A rover's lidar must see all round, above the other devices on its sensor deck. Design its stand. Heights are above the deck's upper shelf, other sizes from the shelf's centre.

- Shelf 198 mm wide. Four M3 screws at 87 mm either side and 73 mm fore and aft may be shared.
- Keep 9.5 mm holes at 87 mm either side and 92 mm fore and aft open; a key goes down them.
- Lidar: 50 mm square base, M3 on a 40 mm square, lead from below. Its scanning head begins 37 mm above its base.
- To be seen over: a monitor whose top edge is at 74 mm, and a camera at 67 mm.
- To be bridged: a plate 100 mm wide, its top at 27 mm, and cables up to 52 mm. Plugs leave a computer sideways underneath, up to 16 mm high.
- A hand may press on the lidar with 100 N.
- 200 a year.

The stand has to straddle a plate and its cables and leave the sides open, so I make it a bridge on four legs. One piece of 2 mm 5052 sheet, laser-cut and folded, does it without welding or tooling.

The roof is at 68 mm. The scanning head then starts at 105 mm, 31 mm above the monitor. The roof has the lidar's four holes and a 20 mm hole for its lead.

The flanks slope out at about 50 degrees to the shelf's edges, where the legs drop upright. That puts the feet over the existing screws and leaves the width below free. The plugs have room below the flanks, whose lower edges are 20 mm up. A large window in each flank saves weight.

Each leg is 21 mm wide and its foot turns inward. The feet end 79 mm from the centre, clear of the key holes. Pressed with 100 N through the lidar's screws, a leg held stiffly at its foot bends with at most 25 N × 78 × 118 / 196 mm = 1.2 N m. That is 84 MPa on 21 × 2 mm, which 5052-H32 carries. Sway is to be tested.

The part in build123d (millimetres):

```python
"""Lidar tower. x runs across the shelf from its centre, y fore and aft, z up; the shelf's top is at z = 352."""

from functools import cache
from math import atan2, degrees, dist, hypot, radians, tan
from build123d import *

WHEEL_TURN = {(-1, -1): 107, (1, -1): 65, (-1, 1): 30, (1, 1): 0}
SHEET = 2
SIDE_FLANGE_SCREW = (87, 73)
LOWER_SHELF_Z = 298
POST_L = 50
TOWER_TOP, TOWER_HALF, TOWER_HALF_L, TOWER_X, TOWER_KNEE = 420, 52, 55.5, 99, 364.5
TOWER_LEG, TOWER_NOTCH, TOWER_WINDOW = (43, 64), 10, (10, 33, 43, 38)
TOWER_FOOT_X = 82
LIDAR_SCREW = 20
CLEARANCE = {3: 3.4, 4: 4.5, 5: 5.5, 6: 6.6}
DOWN = (Align.CENTER, Align.CENTER, Align.MAX)
SIGNS = (-1, 1)
CORNERS = list(WHEEL_TURN)
UPPER_SHELF_Z = LOWER_SHELF_Z + SHEET + POST_L


def bevelled(points):
    """Corners (x, y, -c) become two corners with a chamfer c between them; (x, y, r) keeps its radius."""
    out = []
    for before, here, after in zip(points[-1:] + points[:-1], points, points[1:] + points[:1]):
        if len(here) > 2 and here[2] < 0:
            for other in (before, after):
                share = -here[2] / dist(here[:2], other[:2])
                out.append(tuple(a + (b - a) * share for a, b in zip(here[:2], other[:2])))
        else:
            out.append(here)
    return out


def shape(points):
    """A face from its corners."""
    points = bevelled(list(points))
    face = Face(Wire.make_polygon([p[:2] for p in points]))
    for radius in sorted({p[2] for p in points if len(p) > 2}):
        spots = [p[:2] for p in points if p[2:] == (radius,)]
        face = face.fillet_2d(radius, [v for v in face.vertices() if any(dist(s, (v.X, v.Y)) < 1e-6 for s in spots)])
    return face if face.normal_at().Z > 0 else -face


def mirrored_x(half):
    return half + [(-p[0], *p[1:]) for p in reversed(half) if p[0]]


def oblong(w, h, r=0, x=0, y=0):
    return [(x + sx * w / 2, y + sy * h / 2, *([r] if r else [])) for sx, sy in ((1, -1), (1, 1), (-1, 1), (-1, -1))]


def four(x, y):
    return [(sx * x, sy * y) for sx, sy in CORNERS]


def on(point, normal=(0, 0, 1)):
    """A place on a face, its z pointing out of the material."""
    return Plane(point, z_dir=normal).location


def level(spots, z, way=1):
    return [on((x, y, z), (0, 0, way)) for x, y in spots]


def holes(places, d, depth):
    with Locations(*places):
        Cylinder(d / 2, depth, align=DOWN, mode=Mode.SUBTRACT)


def plate(plane, outline, thickness, windows=(), bores=(), mode=Mode.ADD):
    """Extrudes an outline with windows and with bores (spots, diameter)."""
    with BuildSketch(plane) as face:
        add(shape(outline))
        for window in windows:
            add(shape(window), mode=Mode.SUBTRACT)
        for spots, d in bores:
            with Locations(*spots):
                Circle(d / 2, mode=Mode.SUBTRACT)
    extrude(face.sketch, thickness, dir=plane.z_dir, mode=mode)


def setback(angle, t=SHEET):
    """From the outer corner of a bend to where its radius starts."""
    return 2 * t * tan(radians(abs(angle)) / 2)


def fold(plane, at, heading, width, angle, t=SHEET):
    """Bends the sheet that lies on plane, at the edge whose middle is at. Gives the next flange's plane, y leading on."""
    edge = plane.location * Location((*at, 0), (0, 0, heading - 90))
    centre = Pos(0, 0, 2 * t if angle > 0 else -t)
    section = Face(Wire.make_polygon([(x, 0, z) for x, z in oblong(width, t, y=t / 2)])).moved(edge)
    hinge = Plane(edge * centre)
    revolve(section, Axis(hinge.origin, hinge.x_dir * (1 if angle > 0 else -1)), abs(angle))
    return Plane(edge * centre * Rot(angle, 0, 0) * centre.inverse())


def flange(width, length, r=0):
    return mirrored_x([(width / 2, 0), (width / 2, length, *([r] if r else []))])


TOWER_PITCH = degrees(atan2(TOWER_TOP - TOWER_KNEE, TOWER_X - TOWER_HALF))


@cache
def make_lidar_tower():
    """Open bridge on four legs; its feet share four of the shelf's screws."""
    slope = hypot(TOWER_TOP - TOWER_KNEE, TOWER_X - TOWER_HALF) - setback(TOWER_PITCH) - setback(90 - TOWER_PITCH)
    shin = TOWER_KNEE - UPPER_SHELF_Z - SHEET - setback(90 - TOWER_PITCH) - setback(90)
    toe = TOWER_X - TOWER_FOOT_X - setback(90)
    (inner, outer), (near, near_half, far, far_half) = TOWER_LEG, TOWER_WINDOW
    roof, half, leg = Plane.XY.offset(TOWER_TOP - SHEET), TOWER_HALF - setback(TOWER_PITCH), outer - inner
    with BuildPart() as tower:
        plate(roof, oblong(2 * half, 2 * TOWER_HALF_L), SHEET, bores=[(four(LIDAR_SCREW, LIDAR_SCREW), CLEARANCE[3]), ([(0, 0)], 20)])
        for side in SIGNS:
            flank = fold(roof, (side * half, 0), 90 - side * 90, 2 * TOWER_HALF_L, -TOWER_PITCH)
            outline = mirrored_x([(TOWER_HALF_L, 0), (outer, slope), (inner, slope), (inner - 1, slope - TOWER_NOTCH, 2)])
            plate(flank, outline, SHEET, [mirrored_x([(near_half, near, 2), (far_half, far, 2)])])
            for end in SIGNS:
                knee = fold(flank, (end * (inner + outer) / 2, slope), 90, leg, TOWER_PITCH - 90)
                plate(knee, flange(leg, shin), SHEET)
                reach = SIDE_FLANGE_SCREW[1] + 6 - (inner + outer) / 2
                foot = [(end * x, *rest) for x, *rest in [(leg / 2, 0), (leg / 2, 3, 1), (reach, 3, 3), (reach, toe, 3), (-leg / 2, toe, 3), (-leg / 2, 0)]]
                plate(fold(knee, (0, shin), 90, leg, -90), foot, SHEET)
        holes(level(four(*SIDE_FLANGE_SCREW), UPPER_SHELF_Z + 2 * SHEET), CLEARANCE[3], SHEET)
    return tower.part


result = make_lidar_tower()
```
